Each of the two water tanks in a window cleaning robot is filled through its side and needs a stopper that a wet finger can pull out, 100,000 a year. The opening is a soft silicone sleeve with a 10 mm bore, 10.5 mm deep, whose mouth lies 1 mm below the robot's outer face. Round it is a shallow well, 25.9 x 14.9 mm with round ends and centred on the bore, with a finger notch 12 mm across at one end. Both are 1.8 mm deep, so their floor lies 0.8 mm below the sleeve's mouth. The robot works in any position, so up to 95 mm of water may stand on the stopper.

A head of 95 mm is only about 0.9 kPa, so a light squeeze is enough to seal. The stem is 10.5 mm across in the 10 mm bore and 7 mm long. It is hollow, with a wall of about 2 mm, so it gives way when pushed in and springs out against the sleeve. Its last 1.2 mm taper to find the hole.

The head is 25 x 14 mm with round ends and leaves about 0.5 mm all round in the well. One end lies over the finger notch, where a fingernail, about 0.5 mm thick, goes into the 0.8 mm gap under it and lifts it, wet or dry; the fingertip itself is too thick for that gap. It is 2 mm thick and stands 1 mm proud of the robot's face, with its outer edge rounded by 1 mm.

Silicone stays soft and tolerates water. The plug is pressed in one piece, with the mould parting under the head.

CAD program (build123d, mm):

```python
"""Filler plug. Z is the bore's axis and points out of the robot; zero is the head's underside, on the sleeve's mouth, 1 mm below the robot's face."""

from build123d import *

SQUEEZE = 0.25  # of the stem in the sleeve's bore, on the radius
PLUG_L = 25
PLUG_W = 14
PLUG_T = 2
FILLER_BORE = 10
PLUG_STEM_L = 7


def oblong(length, width, at=(0, 0), angle=0):
    with BuildSketch() as sketch:
        with Locations(at):
            SlotOverall(length, width, rotation=angle)
    return sketch.sketch


def profile(points):
    """A closed outline through (x, y) or (x, y, corner radius)."""
    with BuildSketch() as sketch:
        with BuildLine():
            Polyline(*[p[:2] for p in points], close=True)
        make_face()
        for x, y, radius in [p for p in points if len(p) == 3]:
            fillet(sketch.vertices().sort_by_distance((x, y, 0))[0], radius)
    return sketch.sketch


def straight(sketch, z0, z1, mode=Mode.ADD):
    return extrude(Pos(0, 0, z0) * sketch, amount=z1 - z0, dir=(0, 0, 1), mode=mode)


def turned(points, mode=Mode.ADD):
    """Revolves an outline of (radius, z) about Z."""
    return revolve(Plane.XZ * profile(points), Axis.Z, mode=mode)


stem = FILLER_BORE / 2 + SQUEEZE
with BuildPart() as plug:
    straight(oblong(PLUG_L, PLUG_W), 0, PLUG_T)
    fillet(plug.edges().group_by(Axis.Z)[-1], 1)
    turned([(3.2, 0), (stem, 0), (stem, 1.2 - PLUG_STEM_L), (stem - 0.8, -PLUG_STEM_L), (3.3, -PLUG_STEM_L)])  # hollow stem

result = plug.part
```
